The carrier is the rocking frame under a shaker's removable platform. Origin: midpoint of the pivot axis, which runs front to back; z up, platform level.

- It hangs on two rod ends, bore 5, balls 8 wide, centred at y ±149.4.
- The platform's underside is at z 33.5. Its front and rear skirts leave 312 mm between them. It should rest softly and not rattle.
- M4 thumb screws come through the skirts at x ±93, z 17.5: the front pair clamps, the tips of the rear pair only locate.
- A drive bracket fits against the underside at z 27.5, with M4 screws at x 51 and 77, y −45. It must be able to shift front to back.

Load: 120 N on top, and 130 N up or down from the drive at x 64, y −70. Tilt reaches 9.1°. A fixed cover lies at z −25.5, out to x ±146 and y ±141; keep 25 mm above it for fingers. Spills happen. 3,000 a year.

The underside is given at z 27.5, so 2 mm sheet puts the top at 29.5 and leaves 4 mm for rubber rests under the platform.

Is 2 mm enough? Flat, it would sag over 2 mm with 120 N in the middle of a 299 mm span. With edges folded down it sags under 0.2 mm, and with the drive pulling as well the stress is about 76 MPa. S355 steel, laser cut and folded, does it.

The side edges swing down over the cover. At 108 mm from the axis they may hang only 12.5 mm, which leaves 25.1 mm at full tilt. Front and rear edges lie beyond the cover, so they are 21.5 mm deep and run down into lugs with 5.3 mm pivot holes. The lugs' inner faces meet the balls.

At 310.8 mm deep it slips between the skirts. All four thumb screw holes are 5.4 mm; the front ones take pressed-in nuts. The bracket's slots are 7.5 x 4.5 mm. Powder coat resists spills.

CAD program (OpenSCAD, mm):

```openscad
// Carrier. The origin is the middle of its top face, 29.5 mm above the pivot axis; z is up.
// The constants ending in _Z are heights above the bench.

$fn = 96;
eps = 0.01;

FOOT_H = 20;
BASE_T = 3;
FLOOR_Z = FOOT_H + BASE_T;
CLINCH_HOLE = 5.4;  // for M4 clinch nuts
PLATE = 320;
PLATE_T = 4;
PLATE_Z = 157.5;
THUMB_X = 93;
THUMB_Z = 137.5;
PAD_H = 4;
CARRIER_W = 216;
CARRIER_T = 2;
CARRIER_H = 21.5;
CARRIER_PLAY = 0.6;
CARRIER_SIDE = 12.5;  // at full tilt its sides leave a finger 25 mm over the cover
CARRIER_D = PLATE - 2 * (PLATE_T + CARRIER_PLAY);
CARRIER_Z = PLATE_Z - PLATE_T - PAD_H;
LUG_ROOT = 33;
LUG_TIP = 20;
LUG_BELOW = 7;
LUG_R = 4;
BALL_W = 8;
EYE_L = 27;
WASHER_T = 1;
PIVOT_HOLE = 5.3;
POST_H = 70;
PIVOT_Z = FLOOR_Z + POST_H + EYE_L;
LEVER = 64;
LINK_Y = -70;
ARM_HOLES = [[-13, 19], [13, 19]];
ARM_SLOT = [7.5, 4.5];  // in the carrier, so that the bracket finds the link's plane
ARM_Y = LINK_Y + BALL_W / 2 + 2 * WASHER_T;
ARM_SCREWS = [for (p = ARM_HOLES) p + [LEVER, ARM_Y]];

t = CARRIER_T;
h = CARRIER_H;
pivot = PIVOT_Z - CARRIER_Z;

// The section of a sheet with both edges folded down; its top lies on the x axis.
module channel(width, depth, t) {
    x = width / 2;
    difference() {
        hull() {
            for (side = [-1, 1])
                translate([side * (x - 2 * t), -2 * t]) circle(2 * t);
            translate([-x, -depth]) square([width, depth - 2 * t]);
        }
        hull() {
            for (side = [-1, 1])
                translate([side * (x - 2 * t), -2 * t]) circle(t);
            translate([t - x, -depth - eps]) square([width - 2 * t, depth - 2 * t + eps]);
        }
    }
}

// A tapered lug with a rounded tip; its root reaches 1 mm into the sheet above.
module lug(root, pivot) {
    tip = pivot - LUG_BELOW;
    slope = atan2(root - tip, (LUG_ROOT - LUG_TIP) / 2);
    x = LUG_TIP / 2 - LUG_R * tan(slope / 2);
    hull() {
        for (side = [-1, 1])
            translate([side * x, tip + LUG_R]) circle(LUG_R);
        translate([-LUG_ROOT / 2, root]) square([LUG_ROOT, 1]);
    }
}

module slot(size) {
    hull()
        for (side = [-1, 1])
            translate([0, side * (size[0] - size[1]) / 2]) circle(d = size[1]);
}

difference() {
    union() {
        rotate([90, 0, 0])
            linear_extrude(CARRIER_D - 4 * t, center = true)
                channel(CARRIER_W, CARRIER_SIDE, t);
        rotate([90, 0, 90])
            linear_extrude(CARRIER_W - 4 * t, center = true)
                channel(CARRIER_D, h, t);
        for (y = [t - CARRIER_D / 2, CARRIER_D / 2])
            translate([0, y, 0])
                rotate([90, 0, 0])
                    linear_extrude(t) lug(-h, pivot);
    }
    rotate([90, 0, 0])
        linear_extrude(2 * CARRIER_D, center = true) {
            translate([0, pivot]) circle(d = PIVOT_HOLE);
            for (x = [-THUMB_X, THUMB_X])
                translate([x, THUMB_Z - CARRIER_Z])
                    circle(d = CLINCH_HOLE);  // for clinch nuts in front, and the thumb screws' tips at the rear
        }
    for (p = ARM_SCREWS)
        translate([p[0], p[1], -t - eps])
            linear_extrude(t + 2 * eps) slot(ARM_SLOT);
}
```
